A servomotor's rotor is a pack of steel sheets with magnets glued round it. One of these parts closes each end.
- Shaft seat: 30.03 mm.
- Sheets: 48 mm across. The magnets on them reach 54 mm.
- A glass bandage is wound round the magnets at 54 mm and must run on over most of this part.
- Endwise, the part is trapped between the sheets and a 35 mm shaft shoulder, or a 42 mm shim at the other end.
- The rotor is balanced by taking metal off here.
- The magnets' field must not be short-circuited round their ends.
- 3000 rpm, 120 °C.
- At most 5 mm of shaft length each.
- 8,000 a year, both ends alike.

Steel would lead the magnets' field round their ends, so the plate is aluminium. 6061-T6 turns cleanly from bar and drills easily for balancing.

It is a plain ring, 4 mm thick. That is enough to drill shallow balancing holes and to give the bandage an edge to run out on. The outside is 54 mm, level with the magnets, so the tape meets no step.

The bore is 30 mm, a light press on the 30.03 mm seat, which centres the plate. Aluminium outgrows steel by about 0.035 mm on this diameter at 120 °C, so the press fit is gone when hot. I accept that, because the plate is trapped endwise and the bandage holds its rim.

All edges are chamfered 0.3 mm, which starts the plate on the shaft and spares the tape. Both faces are alike, so it cannot go on the wrong way round.

CAD program (CadQuery, mm):

```python
"""Rotor end plate."""

import cadquery as cq

CORE_D = 48
CORE_SEAT = 30
MAGNET_T = 3
MAGNET_D = CORE_D + 2 * MAGNET_T
END_PLATE_T = 4


def chamfered_ring(bore, outside, length, edge):
    return (
        cq.Workplane("XY")
        .circle(outside / 2)
        .circle(bore / 2)
        .extrude(length)
        .faces("|Z")
        .edges()
        .chamfer(edge)
    )


END_PLATE = (CORE_SEAT, MAGNET_D, END_PLATE_T, 0.3)  # bore, outside, length, edge

result = chamfered_ring(*END_PLATE)
```
